Links a vertical slide's carriages to the tool head outside its cover. Datum: carriage tops, mid-slide; x along travel, z outward.

- Two carriages at x ±22.5, y 18.5: M3 threads ±10 along, ±12.5 across, 4 deep.
- Slide walls end at z -2. The fixed cover spans y ±40, its edges at z 16, its face at z 23.
- Head plate at z 25: M4 holes at (±32, ±45), 4.05 mm dowel holes at (0, ±45).
- Belt hanger's top: z -9, y -25.6, 36 × 6.7 mm; M3 screws from below at x ±4.
- Spring strip underneath: M3 at x 22 and 38, y -10.
- Sensor flag on the -x end: M3 at y 3.5 and 10.5, z 7.
- 10 mm buffers strike both ends at y 31.5, z 7.
- Load: 73 N along x at z 91; belt 83 N the other way, at z -29.
- 200 a year.

The only way out of the slide is the 18 mm slot between its walls and the cover's edges. A plate 14 mm thick fills it with 2 mm to spare on each side. That thickness also gives the 10 mm buffers a full face to strike.

Beyond the cover the plate turns up in two cheeks, 8 mm wide. They start at y ±41, 1 mm off the cover, and end at z 25, 2 mm above its face. The head plate rests on them, 98 mm across. Each cheek has two M4 threads and a tight seat for a dowel.

The plate is 90 mm long and spans both carriages. The head's load and the belt tilt it the same way: 73 × 91 + 83 × 29 = 9.05 N m, or about 200 N on each carriage at 45 mm spacing. Eight counterbored M3 screws hold them.

A pad under the plate reaches down 9 mm to the belt hanger, so the belt pulls on solid metal.

It is milled from 6061 in three set-ups: cheeks and holes first, then the underside with its pad, then the flag's threads in one end.

CAD program (CadQuery, mm):

```python
"""Z saddle. Here z counts from the slide's back: the carriage tops, the brief's z 0, lie at z 47."""

import math
import cadquery as cq

BOTH = (-1, 1)
PITCH = {3: 0.5, 4: 0.7}
CLEARANCE = {3: 3.4}
COUNTERBORE = {3: 6}
DOWEL_GRIP = 0.02  # the hole that keeps a dowel is reamed so much under size
DOWEL_IN = {4: 7}
DOWEL_LEAD_IN = 0.4
BLOCK_H = 16
BLOCK_HOLES = [(sx * 10, sy * 12.5) for sx in BOTH for sy in BOTH]
SADDLE_L, SADDLE_T, CHEEK_T, CHEEK_SCREW, BLOCK_AT = 90, 14, 8, 32, 22.5
TEETH = 24
BELT_PITCH = 3
BELT_R = TEETH * BELT_PITCH / math.tau
BELT_BACK = 0.8
HANGER_L = 36
HANGER_T = 6.7
HANGER_TOP = 38
HANGER_Y = -BELT_R - BELT_BACK - HANGER_T / 2
FLAG_SCREWS = (8, 15)

# The cross-section of the module
WIDTH, HEIGHT = 80, 70
SEAT = 31  # the rails' seats
RAIL = 18.5
BELT = -10  # middle of the trough, the motor and the idler
TAIL_SCREWS = (22, 38)

RUN_ON = 0.1  # a drill goes so many diameters deeper than its reamer


def tapped(body, plane, points, m, depth):
    pitch = PITCH[m]
    # the tap drill runs on under the thread
    for d, deep in ((m, depth), (m - pitch, depth + 2 * pitch)):
        body = body.copyWorkplane(cq.Workplane(plane)).pushPoints(points).hole(d, deep)
    return body


def dowel_seat(m):
    """The hole that keeps a dowel, as a solid with its mouth at the origin."""
    d, depth = m - DOWEL_GRIP, DOWEL_IN[m]
    mouth = m / 2 + DOWEL_LEAD_IN
    r, full = d / 2 - 0.1, depth + RUN_ON * d
    tip = full + 0.6 * (r - 0.2)  # the drill's point stays
    return (
        cq.Workplane("XZ")
        .polyline([
            (0, 0), (mouth, 0), (d / 2, d / 2 - mouth), (d / 2, -depth),
            (r, -depth), (r, -full), (0.2, -tip), (0, -tip),
        ])
        .close()
        .revolve(360, (0, 0), (0, 1))
    )


under, inner = SEAT + BLOCK_H, WIDTH / 2 + 1
top, outer, cheek_top = under + SADDLE_T, inner + CHEEK_T, HEIGHT + 2
cheek_y = inner + CHEEK_T / 2
hanger_y = BELT + HANGER_Y

# Lies on the blocks, passes out between wall and cover, and rises in two cheeks.
side = [(outer, under), (outer, cheek_top), (inner, cheek_top), (inner, top)]
saddle = (
    cq.Workplane("YZ")
    .polyline(side + [(-y, z) for y, z in side[::-1]])
    .close()
    .extrude(SADDLE_L / 2, both=True)
)

# a pad reaches down to the belt hanger
pad = (
    cq.Workplane("XY", origin=(0, hanger_y, HANGER_TOP))
    .rect(HANGER_L, HANGER_T)
    .extrude(under - HANGER_TOP)
)
saddle = saddle.union(pad)

block_screws = [(e * BLOCK_AT + x, RAIL + y) for e in BOTH for x, y in BLOCK_HOLES]
saddle = (
    saddle.copyWorkplane(cq.Workplane("XY", origin=(0, 0, top)))
    .pushPoints(block_screws)
    .cboreHole(CLEARANCE[3], COUNTERBORE[3], 5.5)
)

cheek_screws = [(sx * CHEEK_SCREW, sy * cheek_y) for sx in BOTH for sy in BOTH]
saddle = tapped(saddle, cq.Plane((0, 0, cheek_top), (1, 0, 0), (0, 0, 1)), cheek_screws, 4, 10)
for e in BOTH:
    saddle = saddle.cut(dowel_seat(4).translate((0, e * cheek_y, cheek_top)))

flag_plane = cq.Plane((-SADDLE_L / 2, RAIL, under + SADDLE_T / 2), (0, -1, 0), (-1, 0, 0))
saddle = tapped(saddle, flag_plane, [(y, 0) for y in FLAG_SCREWS], 3, 6)

hanger_plane = cq.Plane((0, hanger_y, HANGER_TOP), (1, 0, 0), (0, 0, -1))
saddle = tapped(saddle, hanger_plane, [(s * 4, 0) for s in BOTH], 3, 6.5)

tail_plane = cq.Plane((0, BELT, under), (1, 0, 0), (0, 0, -1))
saddle = tapped(saddle, tail_plane, [(x, 0) for x in TAIL_SCREWS], 3, 8)

result = saddle
```
